Design the half of a circuit breaker's insulating case into which all the works are laid before the other half is riveted on; 2 million a year. Positions are x along the breaker and z forward, from the middle of the rail's front face. The half may be 9 mm thick. It hooks on a 35 mm top-hat rail with 1 mm lips, one lip held by a separate sprung clip, and its front is 45 mm high for a panel window. Three 2 mm steel pins, 14 mm long and centred on the parting, must stand upright during assembly at (−8.2, 58.5), (15, 51) and (−13, 46.2). Terminal plates 1.5 mm thick and 7 mm wide (8.2 mm under the screws) lie at z 22.5, with clamping screws at x ±32.2. An arc burns between x −11 and 24, close to the rail, at 230 V. Live parts need about 6 mm of path to the outside through the joint.

The case is the only insulation and stands beside an arc, so I use flame-retardant PA6 with 30% glass. At this volume it is injection moulded. All rooms open toward the parting, with 0.5° of draft, so all parts drop in from one side.

The half is 8.9 mm thick and 7.5 mm deep inside, which leaves a 1.4 mm side wall, and 1.25 mm under the shallow panel sunk into its outer face. The rail recess is 35.4 mm wide, with a fixed hook reaching 1.8 mm behind one lip and a groove for the clip at the other.

The pins press into blind holes of 1.98 mm in raised bosses. The holes end at least 1.7 mm short of the outer face, so no pin shows outside.

A butt joint through the 1.9 mm wall would give only 1.9 mm of path. Tongues 0.9 mm thick therefore reach 5 mm into the other half under the arc and beside the live parts, for about 6 mm. The outer walls of the terminal pockets have no tongues and give only about 2 mm, which misses the need. Above the wire openings the end walls are at least 1.8 mm thick and must get the same tongues, with grooves in the other half and a gap at the way to the calibration screw. Right at the openings for wire and screwdriver no tongue helps, as these lead to the live clamps anyway. Slots beside the terminal pockets seat each plate at both ends.

CAD program (build123d, mm):

```python
"""Base: the half on the +y side of the parting, y = 0; the cover is the other half.

z = 0 is the back of the foot, so the rail's front face lies at z = 5: take 5 off each z here to get the brief's.
"""

from functools import cache
from math import asin, cos, degrees, radians, sin
from build123d import *

ADD, CUT = Mode.ADD, Mode.SUBTRACT
DRAFT = 0.5
SIDE, DEPTH = 8.9, 7.5  # outer face and inner floor of a shell
NOSE, TOP, NOSE_R = 22.5, 67, 3.5  # nose for the 46 mm cover window of DIN 43880
SHOULDER, END, KNEE, HEEL = 44.5, 38.8, (39.8, 16.5), (38, 9)
WALL, LAPPED_WALL, LAP, LAP_T, LAP_PLAY = 1.3, 1.9, 5, 0.9, 0.12
RAIL_FLOOR, RAIL_HALF, RAIL_SLOT, RAIL_HOOK = 5, 17.7, 1.15, 1.8  # foot for the 35 mm top-hat rail of IEC 60715
FLOOR, CEILING = RAIL_FLOOR + LAPPED_WALL, TOP - LAPPED_WALL
RIVETS = [(-19, 63.5), (19, 63.5), (-19.5, 11), (31, 10)]
SMALL_RIVETS = [(-24.7, 46), (24.7, 46)]
RIVET_SEAT, RIB_END, RIB_TOP = 6.6, 6.9, 48.6
PANEL = (-8.3, 7.5, 16.8, 60.5)
TRIP_SLOT = [(-15.9, 55), (-13.4, 55.7), (-10.8, 55.8)]
SCREW_X = 32.2
PLATE_Z, PLATE_T, PLATE_W, CLAMP_W = 27.5, 1.5, 7, 8.2
EAR_X, WINDOW_HALF = 6.1, 2.2  # the plate ends in two ears, one on each side of the window in the hood
CAGE_T = 2
CAGE_HALF = 5.5
CAGE_Z = 19.5
ENTRY_Z = CAGE_Z + CAGE_T / 2
POCKET = (27.5, 18.3, 37, SHOULDER - WALL)
CALIBRATE = (4.4, 38.7)  # y, z of the calibration screw
HANDLE_AT, MAIN_AT, TRIP_AT = (-8.2, 63.5), (15, 56), (-13, 51.2)
PIN = 2
PIN_L = 14
BOSS = 4.1
SWING = 80
DRUM_HALF = 5.1
CHEEK_R = 7.4
LOCK_AT = 5.3
CRANK = 5
LINK_L = 12.3
LINK_D = 1.6
GUIDE, PAST_CENTRE = -63, 18  # the toggle's line, and how far the handle passes it at ON
LATCH_LEAN = 21
LATCH_TAIL = 4.6
BLADE_T = 1.5
OPENING_SEAT = (-1.7, 6)
AXIS_Y, AXIS_Z, STROKE = 1.9, 33.8, 4.2
CORE_X = -10.6
CORE_L = 6
COLLAR_R = 3.5
COLLAR_T = 0.8
CONE_L = 1.8
PLUNGER_L = 11.5
MAGNET = [(16, 17.8), (23.5, 17.8, 0.5), (23.5, 24.8, 0.5), (14.5, 24.8, 0.5), (14.5, 19.3)]  # the cut corner lets it in one way only
LINER_Y = 3.6
LINER_T = 1.2
CLIP_Z = 2.25
CLIP_TOP = 4.85
CLIP_RIB = (-34.2, -33)
CLIP_EYE = -37.6
OPENING_SPRING = (0.6, 4.4, 6, 11.9, 9.5)
HANDLE_SPRING, TRIP_SPRING = (0.45, 2.8, 4.7, 215, 2465, 8, 3.8, 110), (0.4, 2.4, 5, 90, 1195, 6, 7.5, 25)


def polar(r, angle, start=(0, 0)):
    return start[0] + r * cos(radians(angle)), start[1] + r * sin(radians(angle))


CRANK_ANGLE = GUIDE - PAST_CENTRE + SWING
LINK_ANGLE = GUIDE - degrees(asin(CRANK / LINK_L * sin(radians(SWING - PAST_CENTRE))))
CRANK_AT = polar(CRANK, CRANK_ANGLE, HANDLE_AT)
EYE_AT = polar(LINK_L, LINK_ANGLE, CRANK_AT)
DRIVE_AT = polar(LATCH_TAIL, LATCH_LEAN, EYE_AT)


def xyz(point, y=0):
    return point[0], y, point[1]


def outline(*points):
    """A face through points; a third number rounds that corner."""
    with BuildSketch() as face:
        Polygon(*[p[:2] for p in points], align=None)
        for p in points:
            if len(p) == 3:
                fillet(face.vertices().sort_by_distance(p[:2])[0], p[2])
    return face.sketch


def rect(x0, z0, x1, z1):
    return outline((x0, z0), (x1, z0), (x1, z1), (x0, z1))


def disc(at, d):
    with BuildSketch() as face, Locations(at):
        Circle(d / 2)
    return face.sketch


def grown(face, by):
    with BuildSketch() as larger:
        add(face)
        offset(amount=by, kind=Kind.INTERSECTION)
    return larger.sketch


def pad(face, y0, y1, mode=ADD, angle=DRAFT):
    """Extrudes an outline from y0 to y1, narrowing by the mould's draft."""
    for f in face.faces():
        solid = Solid.extrude(Plane.XZ.offset(-y0) * f, (0, y1 - y0, 0))
        if angle:
            solid = solid.draft(solid.faces() - solid.faces().filter_by(Axis.Y), Plane((0, y0, 0), z_dir=(0, y1 - y0, 0)), angle)
        add(solid, mode=mode)


def turned(*profile):
    """A round piece about z, from (r, z) points."""
    with BuildPart() as piece:
        with BuildSketch(Plane.XZ):
            add(outline(*profile))
        revolve(axis=Axis.Z)
    return piece.part


def slot(start, end, width):
    with BuildSketch() as face:
        SlotCenterPoint((Vector(start) + Vector(end)) / 2, end, width)
    return face.sketch


def leg_points(spring, reach=None):
    """Tip of the fixed leg, start and end of the coils, and tip of the moving leg of a torsion spring."""
    _, r, _, angle, wound, fixed, moving, _ = spring
    start, end = polar(r, angle), polar(r, angle - wound)
    return polar(reach or fixed, angle + 90, start), start, end, polar(reach or moving, angle - wound - 90, end)


def leg_post(spring, moving, d, pivot=(0, 0)):
    """A round post behind a leg of a torsion spring, 1 from its tip."""
    x, z = leg_points(spring, spring[5 + moving] - 1)[-moving]
    return disc(polar((d + spring[0]) / 2, spring[3] - moving * spring[4], (x + pivot[0], z + pivot[1])), d)


@cache
def shell_outside():
    """The outer form of a shell, on the +y side."""
    lip = RAIL_FLOOR - RAIL_SLOT
    end = [(HEEL[0], 0, 1), (*HEEL, 3), (*KNEE, 3), (END, SHOULDER, 0.7), (NOSE, SHOULDER), (NOSE, TOP, NOSE_R)]
    foot = [(-23.3, 0, 1), (-21, lip), (-21, RAIL_FLOOR), (RAIL_HALF, RAIL_FLOOR), (RAIL_HALF, lip), (RAIL_HALF - RAIL_HOOK, lip - 0.2),
            (RAIL_HALF - RAIL_HOOK, 2.2), (16.9, 0, 0.8), (28.5, 0, 1), (30.7, 1.3, 1.5), (32.9, 0, 1)]
    with BuildPart() as shell:
        pad(outline(*foot, *end, *[(-p[0], *p[1:]) for p in end[::-1]]), 0, SIDE)
        fillet(shell.edges().group_by(Axis.Y)[-1], 0.45)
        pad(rect(-22, lip + 0.2, -RAIL_HALF, RAIL_FLOOR + 0.5), 0, 6.3)  # locates the rail's second lip
        for s in (-1, 1):
            pad(outline((s * 22, 44), (s * 27.3, 44), (s * 27.3, RIB_TOP, 1.6), (s * 22, RIB_TOP)), 0, RIB_END)  # rivet rib
            pad(outline((s * 38, PLATE_Z), (s * 40.3, PLATE_Z), (s * 40.3, 35.3, 0.4), (s * 38, 35.3)), 0, 6.2)  # hood over the wire entry
            add(Pos(s * SCREW_X, 0, SHOULDER) * turned((0, -0.5), (4.7, -0.5), (4.5, 1, 0.4), (0, 1)))  # screw well
        cheek = turned((0, DRUM_HALF + 0.2), (CHEEK_R, DRUM_HALF + 0.2), (CHEEK_R - 0.1, 6.6, 1), (5.4, 7.6, 4), (3.4, 8), (0, 8))
        add(Pos(xyz(HANDLE_AT)) * Rot(X=-90) * cheek)
        split(bisect_by=Plane.XZ, keep=Keep.BOTTOM)
        for at in RIVETS:
            pad(disc(at, 5.4), SIDE, RIVET_SEAT, CUT)
        pad(outline((PANEL[0], PANEL[1], 0.5), (PANEL[2], PANEL[1], 1.5), (*PANEL[2:], 1), (PANEL[0], PANEL[3], 1.5)), SIDE, SIDE - 0.15, CUT)
    return shell.part


@cache
def shell_inside():
    """What base and cover have in common."""  # rooms and ribs
    x0, z0, x1, z1 = POCKET
    part, nose, plate_top, ears = x0 - WALL, NOSE - LAPPED_WALL, PLATE_Z + PLATE_T + 0.1, SCREW_X + EAR_X + 0.05
    chamber = outline((-36.7, FLOOR), (18.9, FLOOR), (25.1, 17.6), (24.6, 19.2), (24.6, 25), (part, 25), (part, plate_top), (21.2, plate_top),
                      (21.2, 30.3), (x0 - LAPPED_WALL, 30.3), (x0 - LAPPED_WALL, z1), (nose, z1), (nose, CEILING), (-nose, CEILING), (-nose, z1), (-part, z1),
                      (-part, 20.3), (-15.5, 20.3), (-15.5, 25.5), (-14.2, 25.5), (-14.2, 19), (-24, 19), (-part, z0 - WALL), (-38, z0 - WALL), (-36.7, 9.2))
    heel = outline((19.2, WALL), (28.2, WALL), (30.7, 2.7), (33.2, WALL), (36.7, WALL), (36.7, 9.2), (38.3, z0 - WALL), (27, z0 - WALL), (19.2, 3.6))
    with BuildSketch() as rooms:
        add([chamber, heel])
        with Locations(RIVETS):
            Circle(NOSE_R, mode=CUT)
        add(rect(-21.5, 6, -17.5, 9), mode=CUT)
    with BuildPart() as shell:
        add(shell_outside())
        pad(rooms.sketch, 0, DEPTH, CUT)
        for s in (-1, 1):
            pad(rect(s * x0, z0, s * x1, z1), 0, DEPTH, CUT)  # cage pocket
            for x in (SCREW_X - 3, SCREW_X + 2):
                pad(rect(s * x, z0 - 0.3, s * (x + 1), z1 + 0.3), DEPTH, CAGE_HALF + CAGE_T / 2 + 0.2)  # cage guides
            pad(rect(s * 36, ENTRY_Z, s * 41, PLATE_Z + 0.1), 0, 4.3, CUT)  # wire entry
            with BuildPart(mode=CUT):  # its funnel
                pad(outline((s * 37.8, ENTRY_Z), (s * 40.8, 15), (s * 40.8, PLATE_Z + 0.1), (s * 37.8, PLATE_Z + 0.1)), 0, 7)
                extrude(outline((s * 37.8, -1), (s * 41, -1), (s * 41, 6.9), (s * 37.8, 4.3)), SHOULDER, dir=(0, 0, 1), mode=Mode.INTERSECT)
            pad(rect(s * 25, PLATE_Z - 0.1, s * 28, plate_top), 0, PLATE_W / 2 + 0.1, CUT)  # the plate is seated at both ends
            pad(rect(s * x1, PLATE_Z - 1.4, s * ears, PLATE_Z), 5.5, 3)
            pad(rect(s * 36, PLATE_Z - 0.1, s * (ears + 0.05), plate_top), 0, CLAMP_W / 2 + 0.1, CUT)
            pad(rect(s * 36, 27, s * 41, 32), 0, WINDOW_HALF, CUT)  # T-shaped window in the hood
            pad(rect(s * 36, 31.6, s * 41, 33.7), 0, 3.6, CUT)
            with Locations((s * SCREW_X, 0, SHOULDER)):
                Cylinder(3.3, 4, mode=CUT)  # narrower than the screw's head, which it traps
        for z in (8.2, 11):
            pad(rect(-40, z, -36, z + 1.6), 0, 5.5, CUT)  # vents
        pad(rect(-39, 2.1, -20.95, RAIL_FLOOR), 0, 6.3, CUT)  # groove for the clip
        pad(rect(-39, -1, -17, RAIL_FLOOR), 0, 4.3, CUT)
        pad(outline((CLIP_EYE + 0.6, CLIP_TOP), (-39, CLIP_TOP), (-38.1, 8)), 0, 2.8, CUT)  # lets a screwdriver reach its eye
        pad(rect(CLIP_RIB[0], CLIP_Z + 0.15, CLIP_RIB[1], RAIL_FLOOR + 0.5), 6.4, 0)
        x, z = HANDLE_AT
        pad(outline(*[(x + s * a, z + b) for s in (1, -1) for a, b in [(6.3, 1), (6.3, 2.2), (5.7, 3.1), (6.9, 4.5)][::s]]), 0, DRUM_HALF + 0.2, CUT)  # its ends stop the handle
        for box, y in [((-12.2, 6.5, -11.15, 25.9), 5.8), ((6.95, 6.5, 8, 25.9), 6.7), ((-11.5, 6.5, 7.5, 7.75), 6),  # hold the arc stack
                       ((-8.2, 26.1, -7.1, 28), 6), ((-8.2, 27.3, 5, 28.4), 6), ((8.1, 26.1, 9.2, 29.3), 3.5),  # hold the yoke
                       ((11, 25.9, 19.5, 27), BLADE_T / 2 + 0.2),  # keeps the blade on the tip
                       ((x - BOSS / 2, z, x + BOSS / 2, CEILING + 0.3), DRUM_HALF + 0.2),
                       ((2.6, 58.7, 5.4, CEILING + 0.3), 0)]:  # seat of the opening spring
            pad(rect(*box), DEPTH, y)
        add(OPENING_AT * turned((0, 0), (2.35, 0), (2.35, 2), (0, 2)), mode=CUT)
        pad(disc(HANDLE_AT, BOSS), DEPTH, DRUM_HALF + 0.2)
        pad(disc(polar(LOCK_AT, 90, HANDLE_AT), 1.4), 0, SIDE, CUT, 0)  # for a sealing wire
        for points, d in ((RIVETS, 3.1), (SMALL_RIVETS, 2.1)):
            for at in points:
                pad(disc(at, d), 0, SIDE, CUT, 0)
        with BuildSketch(mode=Mode.PRIVATE) as window:  # for the trip pin of a second pole
            with BuildLine(mode=Mode.PRIVATE):
                arc = ThreePointArc(*TRIP_SLOT)
            SlotArc(arc, 1.9)
        pad(window.sketch, DEPTH, SIDE, CUT, 0)
    return shell.part


def rivet_sleeve(at):
    return disc(at, 3.1 + 2 * LAP_T) - disc(at, 3.1)


def laps():
    """Tongues of the base that lie in the cover, for creepage, and how deep."""
    nose, part, plate_top = NOSE - LAPPED_WALL, POCKET[0] - LAPPED_WALL, PLATE_Z + PLATE_T + 0.1
    tongues = [outline((-17.2, FLOOR - LAP_T), (19.4, FLOOR - LAP_T), (24.4, 14.6), (23.6, 15), (18.9, FLOOR), (-17.2, FLOOR)),  # under the whole arc runner
               rect(-0.5, CEILING, 16, CEILING + LAP_T) + rect(2.6, 58.7, 3.8, CEILING + LAP_T),  # over the opening spring, and its seat
               rect(21.2, plate_top, part + LAP_T, 30.3) + rect(part, plate_top, part + LAP_T, POCKET[3]),  # between the striker and the line terminal
               rect(nose, 44, nose + LAP_T, 59), rivet_sleeve(RIVETS[1])]
    return [(tongue, LAP) for tongue in tongues] + [(disc(at, 3.7) - disc(at, 2.1), 2.5) for at in SMALL_RIVETS]


def bimetal_lap():
    """The cover's tongue in the base: it runs beside the bimetal and on round the rivet above it."""
    nose = NOSE - LAPPED_WALL
    return rect(-nose, 44, -nose - LAP_T, 62.5) + rivet_sleeve(RIVETS[0])


CONE_Z = CORE_L - CONE_L  # coned poles pull harder across a long gap
PLUNGER_X, SLEEVE_X = CORE_X + CONE_Z + STROKE, CORE_X + COLLAR_T
SLEEVE_L = PLUNGER_X + PLUNGER_L - SLEEVE_X


def along_x(x, y=AXIS_Y, z=AXIS_Z):
    return Location((x, y, z), (0, 90, 0))


OPENING_AT = along_x(MAIN_AT[0] + OPENING_SEAT[0] - OPENING_SPRING[4], 0, MAIN_AT[1] + OPENING_SEAT[1])

y, z = CALIBRATE
back, front = CORE_X - 0.1, SLEEVE_X + SLEEVE_L + 1.1
with BuildPart() as base:
    add(shell_inside())
    pad(disc(MAIN_AT, BOSS), DEPTH, 4)
    pad(disc(TRIP_AT, 5.4), DEPTH, 5.5)  # keeps the trip spring on its arbor
    for at in (HANDLE_AT, MAIN_AT, TRIP_AT):
        pad(disc(at, PIN - 0.02), 0, PIN_L / 2, CUT, 0)  # the pins are pressed in, and stand while the springs are fitted
    for lap, depth in laps():
        pad(lap, 0, -depth)
    pad(grown(bimetal_lap(), LAP_PLAY), 0, LAP + 0.2, CUT)
    pad(rect(13.3, 16.6, 25.2, 26) + rect(13.3, 6.5, 14.4, 17), DEPTH, LINER_Y + LINER_T + 0.05)  # carries the liner
    pad(grown(outline(*[p[:2] for p in MAGNET]), 0.12), LINER_Y, DEPTH - 0.1, CUT)
    for box, top in [((front, AXIS_Z - 2.5, front + 1.1, AXIS_Z + 2.5), 3.2), ((back - 1.1, 29.5, back, 38), 3.2),  # sleeve and core lie between these
                     ((back - 1.1, 29.1, SLEEVE_X, AXIS_Z - COLLAR_R - 0.1), 1), ((back - 0.5, 32.8, SLEEVE_X, 34.8), AXIS_Y + COLLAR_R + 0.1),  # cradle of the core
                     ((TRIP_AT[0] + 0.7, AXIS_Z + COLLAR_R + 0.1, SLEEVE_X, 38.7), 1)]:  # its top also stops the trip lever
        pad(rect(*box), DEPTH, top)
    pad(leg_post(HANDLE_SPRING, False, 2, HANDLE_AT), DEPTH, 4)
    pad(leg_post(TRIP_SPRING, False, 1.6, TRIP_AT), DEPTH, 4)
    guide = polar(-0.3, GUIDE, EYE_AT), polar(CRANK + LINK_L + 0.3, GUIDE, HANDLE_AT)
    pad(slot(*guide, 3.9), DEPTH, 4.1)
    pad(slot(*guide, LINK_D + 0.2), 4.1, DEPTH - 0.1, CUT)  # guides the link's long leg
    pad(disc(polar(4.95, LATCH_LEAN + 108, DRIVE_AT), 2.3), DEPTH, -2.5)  # holds the latch's tail down, so that its tip rises to reset
    pad(rect(-26.5, z - 3.7, -22.9, POCKET[3] + 0.3), DEPTH, 0)
    pad(rect(-26.2, z - 2.65, -23.9, z + 2.65), 0, 7.35, CUT)  # nut pocket
    for x in (-40, -28, -26):  # the calibration screw, and the way to it
        pad(rect(x, z - 1.45, x + 4.5, z + 1.45), 0, y, CUT)
        with Locations((x + 2.25, y, z)):
            Cylinder(1.4, 4.4, rotation=(0, 90, 0), mode=CUT)

result = base.part
```
